On each wing of a tilt-rotor drone a motor swings from 10° back to 90° forward about a fixed knuckle, and this piece carries it. From the tilt axis and the knuckle's middle, the knuckle is 17 mm in half-width and reaches 22 mm forward and 17.5 mm up. On the outboard side a metal hub with a hexagon 7.5 mm across flats drives the piece with up to 0.6 N·m. Inboard, a headed pin 3 mm across and 10 mm long turns in a bearing 12.5 to 15.5 mm from the middle, and can slide in it. The motor is 27.9 mm across, with M3 holes on a 16 × 19 mm cross, and pulls with 12 N. Its leads need tying down near the axis with a 2.5 mm cable tie. Yearly quantity: 6,000.

The cradle is a U that straddles the knuckle, moulded in glass-filled nylon for stiffness at low weight. Its arms start 19.5 mm from the middle, 2.5 mm clear of the knuckle. The motor's seat is 4 mm thick, with its underside 27 mm from the axis, so it still clears the knuckle's front by 5 mm when tilted forward. Across the holes, thrust bends it with 12 × 39 / 4 = 117 N·mm on 35 mm³, about 3 MPa.

Each arm is recessed to a 3.5 mm web. The outboard one has a tapered hexagon, 0.08 mm tight on the hub, and the inboard one a tight hole for the pin and two slots for the tie.

The pin reaches only 2.5 mm into its bearing. A rib inside the outboard arm therefore stands 1.9 mm proud and meets the knuckle before the pin can slide out.

The model, in CadQuery:

```python
"""Cradle."""

import math
import cadquery as cq

DRAFT = 1
BEARING_BORE = 3
SMALL_LEAD_IN = 0.3
TIE_Z = 12
TIE_W = 2.5
TIE_T = 1
TIE_SPAN = 5.4
CRADLE_IN, CRADLE_OUT, CRADLE_FACE, CRADLE_TOP, CRADLE_SEAT, SHOULDER = 19.5, 24.5, 23, 31, 4, 15  # from the tilt axis
HUB_FLATS = 7.5
HUB_GRIP = 0.08
HUB_TAPER = 0.5
THRUST_RIB_X, THRUST_RIB_Z, THRUST_RIB_W = 17.6, (5.5, 25), 2.4  # inside the outboard arm: it meets the knuckle before the pin can leave its bearing
MOTOR_D = 27.9
MOTOR_HOLES = [(8, 0), (-8, 0), (0, 9.5), (0, -9.5)]  # M3 on the 16 x 19 cross


def cradle_front():
    """The cradle's outside seen from ahead, the tilt axis at the origin."""
    out, top = CRADLE_OUT, CRADLE_TOP
    return (
        cq.Workplane("XZ")
        .moveTo(-out, SHOULDER)
        .lineTo(-out + 0.5, -12)
        .lineTo(out - 0.5, -12)
        .lineTo(out, SHOULDER)
        .threePointArc((out - 3, top - 5.6), (MOTOR_D / 2, top))
        .lineTo(-MOTOR_D / 2, top)
        .threePointArc((-out + 3, top - 5.6), (-out, SHOULDER))
        .close()
    )


def cradle_side_cores():
    """The recess in each arm, with the hub's hexagon on +x, and the pin's hole and two slots for the cable tie on -x; hexagon and hole have a lead-in."""
    corners = [(-3.8, -5.8), (3.8, -5.8), (6.2, 0), (9.5, 19), (-9.5, 19), (-6.2, 0)]
    recess = cq.Sketch().polygon([*corners, corners[0]]).vertices().fillet(2.5)
    hub_recess = cq.Workplane("YZ", origin=(CRADLE_FACE, 0, 0)).placeSketch(recess).extrude(60 - CRADLE_FACE)
    pin_recess = cq.Workplane("YZ", origin=(-60, 0, 0)).placeSketch(recess).extrude(60 - CRADLE_FACE)

    depth = CRADLE_FACE - CRADLE_IN + 0.5
    flats = HUB_FLATS - HUB_GRIP
    far_flats = flats - 2 * depth * math.tan(math.radians(HUB_TAPER))
    hexagon = (
        cq.Workplane("YZ", origin=(CRADLE_IN - 0.5, 0, 0))
        .transformed(rotate=(0, 0, 30))
        .polygon(6, 2 * far_flats / math.sqrt(3))
        .workplane(offset=depth)
        .polygon(6, 2 * flats / math.sqrt(3))
        .loft(ruled=True)
    )
    hexagon_mouth = cq.Workplane(obj=cq.Solid.makeCone(
        (HUB_FLATS + 3 * SMALL_LEAD_IN) / 2, (HUB_FLATS - SMALL_LEAD_IN) / 2, 2 * SMALL_LEAD_IN,
        cq.Vector(CRADLE_FACE, 0, 0), cq.Vector(-1, 0, 0),
    ))

    pin_hole = cq.Workplane("YZ", origin=(-CRADLE_FACE, 0, 0)).circle((BEARING_BORE - 0.03) / 2).extrude(depth)
    pin_mouth = cq.Workplane(obj=cq.Solid.makeCone(
        BEARING_BORE / 2 + SMALL_LEAD_IN, BEARING_BORE / 2 - SMALL_LEAD_IN, 2 * SMALL_LEAD_IN,
        cq.Vector(-CRADLE_FACE, 0, 0), cq.Vector(1, 0, 0),
    ))
    slot_y = (TIE_SPAN + TIE_T + 0.3) / 2
    slots = (
        cq.Workplane("YZ", origin=(-CRADLE_FACE, 0, 0))
        .pushPoints([(slot_y, TIE_Z), (-slot_y, TIE_Z)])
        .rect(TIE_T + 0.5, TIE_W + 0.8)
        .extrude(CRADLE_FACE - CRADLE_IN + 1)
    )
    return [hub_recess, hexagon, hexagon_mouth, pin_recess, pin_hole, pin_mouth, slots]


under = CRADLE_TOP - CRADLE_SEAT

side = (
    cq.Workplane("YZ")
    .moveTo(8, -1.5)
    .lineTo(MOTOR_D / 2, CRADLE_TOP + 1)
    .lineTo(-MOTOR_D / 2, CRADLE_TOP + 1)
    .lineTo(-8, -1.5)
    .threePointArc((0, -8.2), (8, -1.5))
    .close()
    .extrude(30, both=True)
)
inside = (
    cq.Workplane("XZ")
    .moveTo(-CRADLE_IN + 0.3, SHOULDER)
    .lineTo(-CRADLE_IN - 0.2, -13)
    .lineTo(CRADLE_IN + 0.2, -13)
    .lineTo(CRADLE_IN - 0.3, SHOULDER)
    .threePointArc((CRADLE_IN - 1.8, under - 4.2), (11.5, under))
    .lineTo(-11.5, under)
    .threePointArc((-CRADLE_IN + 1.8, under - 4.2), (-CRADLE_IN + 0.3, SHOULDER))
    .close()
    .extrude(20, both=True)
)
cradle = cradle_front().extrude(20, both=True).intersect(side).cut(inside)

rib_length = CRADLE_IN + 1 - THRUST_RIB_X
rib_height = THRUST_RIB_Z[1] - THRUST_RIB_Z[0]
rib_growth = 2 * rib_height * math.tan(math.radians(DRAFT / 2))
thrust_rib = (
    cq.Workplane("XY", origin=(THRUST_RIB_X + rib_length / 2, 0, THRUST_RIB_Z[0]))
    .rect(rib_length, THRUST_RIB_W)
    .workplane(offset=rib_height)
    .rect(rib_length + rib_growth, THRUST_RIB_W + rib_growth)
    .loft(ruled=True)
)
cradle = cradle.union(thrust_rib)

for x, y, d in [*((x, y, 3.2) for x, y in MOTOR_HOLES), (0, 0, 7)]:
    cradle = cradle.cut(cq.Workplane(obj=cq.Solid.makeCone(
        (d + 0.15) / 2, d / 2, CRADLE_SEAT + 2, cq.Vector(x, y, under - 1), cq.Vector(0, 0, 1),
    )))

for core in cradle_side_cores():
    cradle = cradle.cut(core)

result = cradle
```
